- Spreads the pull of a prosthetic middle finger into the epoxy between two printed shells.
- Datum: knuckle axis, X to the fingertip, Y to the back of the hand.
- Welded behind a curved anchor plate: inside radius 26.8 mm about (−34.2, 0), 14.5 mm wide.
- A boss 18.6 × 8.6 mm must reach the plate from behind, at its centre.
- Epoxy fills the space above and below the boss, back to X −33.
- Neighbouring anchors sit 21 mm to each side. The metal that reaches back from them starts with outer faces 13.2 mm above and below the axis and spreads 12° away from it towards the wrist.
- Load: 880 N along the hand together with 32.6 N m that opens the finger.
- Needed: 150 a year.

Epoxy alone grips smooth metal poorly, so this part reaches back into it with four slotted wings, two above and two below. It is laser-cut from 1 mm 316, which bends and welds well.

The back follows the plate's 26.8 mm radius, with a 19 × 9 mm window for the boss. Each wing reaches back 14 mm and is 5.4 mm wide, splayed 22° to spread the pull. That splay takes it past half the 21 mm pitch, so the wings start 14.1 mm from the axis and pass over their neighbours.

Each wing has four 1 × 5 mm slots for the resin. The palm pair carries about 32.6 / 0.029 + 440 = 1,560 N. Through the slots 6.8 mm² remain: 230 MPa. Annealed 316 may take a small set there, but is far from breaking. I accept that for the rare hung load.

The part in CadQuery (millimetres):

```python
"""Anchor wings."""

import math
import cadquery as cq

SEAT = cq.Vector(-34.2, 0)
SEAT_R = 28
PLATE_T = 1.2
WING_T, WING_BEND_R, WING_ARC, WING_OPEN = 1, 1, 24, 12
WING_L, WING_W, WING_ROOT, WING_SPLAY, WING_SLOT = 14, 5.8, 6.6, 22, 1
WING_RISE = 3.3  # the whole wings lie over their trimmed neighbours
WING_WINDOW = (19, 9, 1.5)


def polar(radius, angle):
    return cq.Vector(radius * math.cos(math.radians(angle)), radius * math.sin(math.radians(angle)))


def wing_bend_centre():
    return SEAT + polar(SEAT_R - PLATE_T - WING_T - WING_BEND_R, WING_ARC) + polar(WING_RISE, WING_ARC + 90)


def slotted_wing(plane):
    """The slotted wing at +Z, from the end of its bend."""
    lean, root = math.tan(math.radians(WING_SPLAY)), 1
    inner, outer = WING_ROOT - WING_W, WING_ROOT
    reach = (WING_L - root) * lean
    outline = (
        cq.Sketch()
        .polygon([
            (0, 0), (root, 0), (root, inner), (WING_L, inner + reach),
            (WING_L, outer + reach), (root, outer), (0, outer), (0, 0),
        ])
        .vertices(">X")
        .fillet(1.2)
        .reset()
    )
    slots = [(root + x, (inner + outer) / 2 + x * lean + y) for x in (3.2, 9.3) for y in (-1.1, 1.1)]
    return (
        cq.Workplane(plane)
        .placeSketch(outline)
        .extrude(WING_T)
        .cut(cq.Workplane(plane).pushPoints(slots).slot2D(5, WING_SLOT, WING_SPLAY).extrude(WING_T))
    )


centre, end = wing_bend_centre(), 90 - WING_OPEN


def back(skin, angle):
    return SEAT + polar(SEAT_R - PLATE_T - WING_T + skin, angle)


def bend(skin, angle):
    return centre + polar(WING_BEND_R + skin, angle)


bend_mid = (WING_ARC + end) / 2
strip = (
    cq.Workplane("XY")
    .moveTo(back(0, 0).x, back(0, 0).y)
    .threePointArc(back(0, WING_ARC / 2), back(0, WING_ARC))
    .lineTo(bend(0, WING_ARC).x, bend(0, WING_ARC).y)
    .threePointArc(bend(0, bend_mid), bend(0, end))
    .lineTo(bend(WING_T, end).x, bend(WING_T, end).y)
    .threePointArc(bend(WING_T, bend_mid), bend(WING_T, WING_ARC))
    .lineTo(back(WING_T, WING_ARC).x, back(WING_T, WING_ARC).y)
    .threePointArc(back(WING_T, WING_ARC / 2), back(WING_T, 0))
    .close()
    .extrude(WING_ROOT, both=True)
)

wing = slotted_wing(cq.Plane(origin=bend(0, end), xDir=polar(1, end + 90), normal=polar(1, end)))
wings = strip.union(wing).union(wing.mirror("XY")).mirror("XZ", union=True)

width, height, corner = WING_WINDOW
window = cq.Workplane("YZ").rect(width, height).extrude(-SEAT_R).edges("|X").fillet(corner)

result = wings.cut(window)
```
